A servo motor drives a machine axis by an AT5 belt. Its toothed pulley has to go on and come off without hammering, since blows would harm the bearings and encoder.

All distances are from the motor's mounting face:
- shaft 14 h6 from 6 to 30 mm; behind that it widens to 14.9 by a 1 mm cone
- parallel key 5 × 5 × 20 mm, from 10 to 30, its top 9 mm from the axis
- fixed seal cover up to 4.5 mm
- belt 16 mm wide on 25 teeth, its middle at 31.5, wandering 3 mm each way; the other pulley guides it
- nothing beyond 50 mm

Peak torque is 3.82 N m, side load 196 N, speed up to 5000 rpm. 50,000 a year, in oil mist.

The belt's middle lies 1.5 mm beyond the shaft's end, so the grip has to be behind the teeth. A 36 mm hub, 14 long, starts 5 mm from the face, and 25 mm of teeth follow. They cover the belt's 22 mm of travel and need no flanges.

It is turned from C45 bar, hobbed and nickel plated. The grooves are 2.7 mm wide at the floor, with tips of R0.5.

A 1 mm slit and an M5 screw close the hub on the shaft, so the pulley slides on freely and is then clamped. A cross cut frees the threaded jaw from the teeth; otherwise the screw would have to bend the toothed rim.

The key sits in the half that stays joined to the teeth, under an M5 set screw. Peak torque puts 3.82 / 0.007 = 546 N on it, about 16 MPa. Its keyway is blind, and the broach runs out into a 20 mm groove. The keyway's corners reach 2 × √(9.3² + 2.5²) = 19.26 mm, and 19.45 mm where the keyway is 0.1 deeper, as DIN 6885 allows. A 19.2 mm groove would be up to 0.25 mm too small, and the broach would not run clear. A 1.2 mm chamfer in the bore clears the shaft's cone.

The model, in CadQuery:

```python
"""Pulley. z = 0 is the hub's end, 5 mm from the motor's mounting face, and z runs away from the motor; x points along the slit."""

from math import hypot, radians, tan
import cadquery as cq

LEAD = 0.5  # lead-in chamfers
CLEAR = {2.5: 2.9, 3: 3.4, 4: 4.5, 5: 5.5}
LENGTH = 166.8
SHAFT_D = 14
SHAFT_OUT = 30
KEY_W = 5
TEETH, PULLEY_D, PULLEY_L, PULLEY_HUB_D, PULLEY_HUB_L = 25, 38.6, 39, 36, 14
BELT_GROOVE_FLOOR, BELT_GROOVE_DEPTH, BELT_FLANK, BELT_TIP_R, BELT_ROOT_R = 2.7, 1.1, 25, 0.5, 0.4
NECK_W, NECK_DEPTH = 0.8, 0.4  # the groove between hub and teeth
SLIT, CLAMP_X, CLAMP_Z, CLAMP_SEAT, CLAMP_BORE, SET_SCREW_Z = 1, 13, 6.8, 4.5, 9.5, 7.5
KEY_TURN = 130
PULLEY_Z = LENGTH + 5
HUB_KEYWAY, CHIP_GROOVE_D, CHIP_GROOVE_W, PULLEY_LEAD = 2.3, 20, 3.15, 1.2  # the groove clears the keyway's corners, at 19.45 or less
HUB_KEYWAY_L = LENGTH + SHAFT_OUT - PULLEY_Z + LEAD


def pulley_blank():
    """(radius, z) corners, to be revolved about Z."""
    r, hub, bore, keyway_end = PULLEY_D / 2, PULLEY_HUB_D / 2, SHAFT_D / 2, HUB_KEYWAY_L
    neck = [(hub, PULLEY_HUB_L - NECK_W), (hub - NECK_DEPTH, PULLEY_HUB_L - NECK_W), (hub - NECK_DEPTH, PULLEY_HUB_L)]
    outside = [(hub - LEAD, 0), (hub, LEAD), *neck, (r - 0.4, PULLEY_HUB_L), (r, PULLEY_HUB_L + 0.4), (r, PULLEY_L - 0.4), (r - 0.4, PULLEY_L)]
    chips = [(bore, keyway_end + CHIP_GROOVE_W), (CHIP_GROOVE_D / 2, keyway_end + CHIP_GROOVE_W), (CHIP_GROOVE_D / 2, keyway_end), (bore, keyway_end)]  # the broach runs out here
    return outside, [(bore + 0.7, PULLEY_L), (bore, PULLEY_L - 0.7), *chips, (bore, PULLEY_LEAD), (bore + PULLEY_LEAD, 0)]


def pulley_teeth():
    """AT5 grooves, 0.2 wider than the belt's teeth, with rounded tips."""
    floor, flare = PULLEY_D / 2 - BELT_GROOVE_DEPTH, 2 * BELT_GROOVE_DEPTH * tan(radians(BELT_FLANK))
    top, half = floor + 2 * BELT_GROOVE_DEPTH, BELT_GROOVE_FLOOR / 2
    groove = (
        cq.Workplane("XY")
        .polyline([(floor, -half), (top, -half - flare), (top, half + flare), (floor, half)])
        .close()
        .extrude(PULLEY_L)
        .edges("|Z")
        .edges("<X")
        .fillet(BELT_ROOT_R)
    )
    grooves = cq.Workplane("XY").polarArray(0, 0, 360, TEETH).eachpoint(lambda loc: groove.val().moved(loc))
    return (
        cq.Workplane("XY")
        .circle(PULLEY_D / 2)
        .extrude(PULLEY_L)
        .cut(grooves)
        .edges("|Z")
        .filter(lambda e: hypot(e.Center().x, e.Center().y) > PULLEY_D / 2 - 0.01)
        .fillet(BELT_TIP_R)
    )


outside, inside = pulley_blank()
pulley = (
    cq.Workplane("XZ")
    .polyline([*outside, *inside])
    .close()
    .revolve(360, (0, 0, 0), (0, 1, 0))
    .intersect(pulley_teeth())
)

# the slit, and the cross cut that frees the threaded jaw from the teeth
slit = cq.Workplane("XY").box(PULLEY_D, SLIT, PULLEY_HUB_L, centered=(False, True, False))
cross_cut = cq.Workplane("XY", origin=(0, SLIT / 2 - PULLEY_D, PULLEY_HUB_L - SLIT)).box(
    PULLEY_D + 2, PULLEY_D, SLIT, centered=(True, False, False)
)
pulley = pulley.cut(slit).cut(cross_cut)

clamp = cq.Workplane("XZ", origin=(CLAMP_X, CLAMP_SEAT, CLAMP_Z))
pulley = (
    pulley.cut(clamp.circle(CLAMP_BORE / 2).extrude(-PULLEY_D))
    .cut(clamp.circle(CLEAR[5] / 2).extrude(CLAMP_SEAT))
    .cut(clamp.circle(5 / 2).extrude(PULLEY_D))  # M5
)

keyway = cq.Workplane("XY").box(
    SHAFT_D / 2 + HUB_KEYWAY, KEY_W, HUB_KEYWAY_L + LEAD, centered=(False, True, False)
)  # DIN 6885
set_screw = cq.Workplane("YZ", origin=(0, 0, SET_SCREW_Z)).circle(5 / 2).extrude(PULLEY_D)  # M5
for tool in (keyway, set_screw):
    pulley = pulley.cut(tool.rotate((0, 0, 0), (0, 0, 1), KEY_TURN))

result = pulley
```
